A picker's column must turn by 90 degrees on its base for mould changes, anticlockwise seen from above, by hand, and then be locked. You design the plate between the two 170 mm flanges. The flanges stand 20 mm apart. Datum: the plate's underside and the swivel axis.

Below, a 30 mm pivot pin enters 4 mm and is pulled up by an M10 screw from above. An M12 stud stands in the base, 45 mm behind the axis. It draws down a clamp shoe, 22 x 32 x 12 mm with its four corners rounded to 9 mm radius, whose top must stay below the plate's top face. The stud also has to end the turn at 0 and 90 degrees.

Above, the column has four M8 screws at 36 mm fore and aft and 62 mm to each side. A locating plunger with an M12 thread stands 70 mm in front of the axis.

The pin may be pulled with 5.4 kN. We need 300 a year.

Flat steel plate suits this: S235, 170 mm across and 20 mm thick, cut to outline, milled and blackened.

An arc slot 12.2 mm wide lets the M12 stud pass through 90 degrees, and its ends are the stops, so no extra pieces are needed. Above it I mill a groove 25 mm wide and 12.5 mm deep. The 12 mm shoe lies 0.5 mm below the top face there and presses on a 7.5 mm floor. The groove runs 20 degrees past the slot at each end, because the shoe is longer than the stud.

In the middle the screw's head is sunk by 10.5 mm, and the pin's pilot takes 4 mm from below. That leaves 5.5 mm of steel. Around the 16 mm head, 5.4 kN shears 276 mm², about 20 MPa. The column's screws and the plunger get threads right through the plate.

CAD program (build123d, mm):

```python
"""Swivel disc."""

import math
from build123d import *

CUT = Mode.SUBTRACT
X, Y, Z = Vector(1, 0, 0), Vector(0, 1, 0), Vector(0, 0, 1)
SIDES = (-1, 1)
CLEAR = {3: 3.4, 4: 4.5, 5: 5.5, 6: 6.6, 8: 9, 10: 11, 12: 13.5}  # ISO 273 clearance holes
CBORE = {3: 6, 4: 8, 5: 9.5, 6: 10.5, 8: 15, 10: 18}  # counterbores for ISO 4762 heads
LEAD_IN = 0.5
FLANGE_D, DISC_T = 170, 20
PIN_D = 30
PIN_PILOT = 4
LOCK_R = 45
LOCK_SLOT = 12.2
SHOE_GROOVE = (25, 12.5)
SWIVEL = 90
INDEX_R = 70
BODY_BOLTS = [(sx * 36, sy * 62) for sx in SIDES for sy in SIDES]


def frame(origin, way=Z, x=None):
    """A place whose z axis points along way."""
    return Plane(origin=origin, z_dir=way, x_dir=x).location


def point(axis, u, v, w):
    """The point at w along axis; u and v are the other two coordinates, in the order x, y, z."""
    return Vector(w, u, v) if axis == X else Vector(u, w, v) if axis == Y else Vector(u, v, w)


def rounds(d, axis, span, spots=((0, 0),), mode=Mode.ADD):
    with Locations(*[frame(point(axis, *spot, sum(span) / 2), axis) for spot in spots]):
        Cylinder(d / 2, abs(span[1] - span[0]), mode=mode)


def holes(d, axis, span, spots=((0, 0),)):
    rounds(d, axis, span, spots, CUT)


def cones(ds, axis, span, spots=((0, 0),), mode=Mode.ADD):
    """Cones of the diameters ds at the two ends of span."""
    way = axis * math.copysign(1, span[1] - span[0])
    with Locations(*[frame(point(axis, *spot, sum(span) / 2), way) for spot in spots]):
        Cone(ds[0] / 2, ds[1] / 2, abs(span[1] - span[0]), mode=mode)


def seats(d, axis, span, spots=((0, 0),)):
    """Reamed or bored holes, with a lead-in at the first end of span."""
    holes(d, axis, span, spots)
    cones((d + 2 * LEAD_IN, d), axis, (span[0], span[0] + math.copysign(LEAD_IN, span[1] - span[0])), spots, CUT)


def sunk(d, axis, span, floor, spots=((0, 0),)):
    """Clearance holes through span, counterbored from its first end to floor."""
    holes(CLEAR[d], axis, span, spots)
    holes(CBORE[d], axis, (span[0], floor), spots)


def arc_slot(centre, radius, angles, width, axis, level):
    """A round-ended band along an arc; the angles count from the first coordinate towards the second."""
    spot = lambda r, a: point(axis, centre[0] + r * math.cos(math.radians(a)), centre[1] + r * math.sin(math.radians(a)), level)
    first, last, r = *angles, width / 2
    tip = lambda a, way: spot(radius, a) + (spot(r, a + way * 90) - spot(0, 0))
    outline = [Edge.make_three_point_arc(*[spot(radius + s * r, a) for a in (first, (first + last) / 2, last)]) for s in SIDES]
    outline += [Edge.make_three_point_arc(spot(radius - r, a), tip(a, way), spot(radius + r, a)) for a, way in ((first, -1), (last, 1))]
    return Face(Wire(outline))


with BuildPart() as disc:
    rounds(FLANGE_D, Z, (0, DISC_T))
    extrude(arc_slot((0, 0), LOCK_R, (-SWIVEL, 0), LOCK_SLOT, Z, 0), DISC_T, dir=Z, mode=CUT)  # its ends stop the swivel
    extrude(arc_slot((0, 0), LOCK_R, (-SWIVEL - 20, 20), SHOE_GROOVE[0], Z, DISC_T), SHOE_GROOVE[1], dir=-Z, mode=CUT)
    sunk(10, Z, (DISC_T, 0), DISC_T - 10.5)
    seats(PIN_D, Z, (0, PIN_PILOT))
    holes(8, Z, (0, DISC_T), BODY_BOLTS)
    holes(12, Z, (0, DISC_T), [(-INDEX_R, 0)])

result = disc.part
```
